A 4 mm steel shaft in a toy's gearbox turns at up to 95 rpm, and this part is its bearing. The worst of its places carries 17 N. It sits in an ABS seat of 7.28 mm bore and 4.8 mm depth. Four round keys stand in the seat at 90-degree spacing; each has a radius of 0.66 mm about a centre 4.0 mm from the axis. A hub on the shaft runs in front of the open end and should clear the bearing by about 0.3 mm, with its face 5.3 mm from the seat's floor. ABS cracks if it is both stretched and oily, so the seat must not be under load from a press fit. No one will ever lubricate it. 120,000 are needed each year.

Never being oiled points to sintered bronze, which holds its own oil. The load is light for it: 17 / (4 x 5) = 0.85 MPa at 0.02 m/s.

The bush slips into its seat. At 7.2 mm outside it has 0.08 mm of play, so the oily ABS bears no hoop stress. Something else must then stop it turning, and that is the keys. Twelve flutes, 0.3 mm deep, run along the outside, so it drops in after a turn of 15 degrees at most. Under a flute the wall is still 1.27 mm.

Straight flutes and a plain bore of 4.06 mm suit pressing, since every section between the end chamfers is alike. The length is 5 mm, which leaves the 0.3 mm to the hub, and the hub keeps the bush in. The chamfers at both ends finish in small flats, to spare the punches feather edges. At the bore the flat is 0.15 mm wide. The outer one is 0.45 mm, since the flutes cut 0.3 mm from it and leave 0.15 mm. A flat of 0.35 mm would be down to 0.05 mm there, and a punch with so thin a lip will chip. Both chamfers are 0.2 mm, which keeps the end face 5.9 mm across. Both ends are the same, and it can't go in the wrong way round.

The part in build123d (millimetres):

```python
"""Bush. A hub on the shaft keeps it in its seat. Each chamfer ends in a flat, to spare the punch a feather edge; the outer flat is wider, since the flutes cut into it."""

from build123d import *

AXLE_D = 4
BUSH_D = 7.2
BUSH_BORE = AXLE_D + 0.06
BUSH_LENGTH = 5
BUSH_FLUTES = (12, 0.7, 0.3)


def rod(x, y, z0, z1, d):
    return Solid.make_cylinder(d / 2, abs(z1 - z0), Plane((x, y, min(z0, z1))))


def around(shape, count, start=0):
    return [shape.rotate(Axis.Z, start + k * 360 / count) for k in range(count)]


def bush_flutes(z0, z1):
    count, radius, depth = BUSH_FLUTES
    return around(rod(BUSH_D / 2 + radius - depth, 0, z0, z1, 2 * radius), count, 180 / count)


bore, outside, flat, rim, bevel = BUSH_BORE / 2, BUSH_D / 2, 0.15, 0.45, 0.2
end = [(bore, bevel), (bore + flat, bevel), (bore + flat + bevel, 0), (outside - rim - bevel, 0), (outside - rim, bevel), (outside, bevel)]
with BuildPart() as bush:
    with BuildSketch(Plane.XZ):
        Polygon(*end, *((r, BUSH_LENGTH - z) for r, z in reversed(end)), align=None)
    revolve(axis=Axis.Z)
    add(bush_flutes(0, BUSH_LENGTH), mode=Mode.SUBTRACT)

result = bush.part
```
